A window in the side of an arm's shoulder casting, 70 mm wide and 54 high with 8 mm corners, lets a fitter reach the wires inside, and this part closes it against dust and wiping water. It lies on a flat pad with rounded corners, 96 mm wide, 80 high at its ends and 82.5 in the middle, over a 1 mm rubber seal that is squeezed to 0.8 mm; from the window's middle, four M4 threads, 7 mm deep, stand at (±41, ±27). As the seal insulates it, it needs its own M4 earth stud on the inside for a ring lug. It is visible on a white arm, and 1,000 are needed a year.

A flat lid is enough, so I laser cut it from 3.04 mm DC01 and paint it white. That thickness holds a pressed-in stud, and a 10 mm screw still gets 6.2 mm of thread after plate and seal.

The plate is 94 × 78 mm with 12 mm corners, at least 1 mm inside the pad's edge all round. It overlaps the window by 12 mm on every side, so the 4.5 mm screw holes have 5.9 mm of seal between them and the window's rounded corners.

The earth stud goes into a 4 mm hole at (20, −14). There it lies well inside the window, 13 mm from the lower edge, with room for lug, toothed washer and nut. It is pressed in flush from outside before the plate is painted. Only its thread and the inner face round it are masked, so the lug meets bare steel; the outer face is painted right over the stud's end, as bare DC01 would rust there in plain sight.

The part in build123d (millimetres):

```python
"""Service plate."""

from build123d import *

RUBBER = 1.0
CLEAR = {3: 3.4, 4: 4.5, 5: 5.5, 6: 6.6, 8: 9.0}
STUD = (4, 12)
SERVICE_PLATE = (94, 78, 3.04)
SERVICE_SCREWS, SERVICE_STUD = [(x, y) for x in (-41, 41) for y in (-27, 27)], (20, -14)


def lid(size, corner, screws, opening=None):
    with BuildPart() as plate:
        with BuildSketch():
            RectangleRounded(*size[:2], corner)
            if opening:
                RectangleRounded(*opening, corner - 4, mode=Mode.SUBTRACT)
            with Locations(*screws):
                Circle(CLEAR[4] / 2, mode=Mode.SUBTRACT)
        extrude(amount=RUBBER if opening else size[2])
    return plate.part


with BuildPart() as plate:
    add(lid(SERVICE_PLATE, 12, SERVICE_SCREWS))
    with Locations(SERVICE_STUD):
        Hole(STUD[0] / 2)

result = plate.part
```
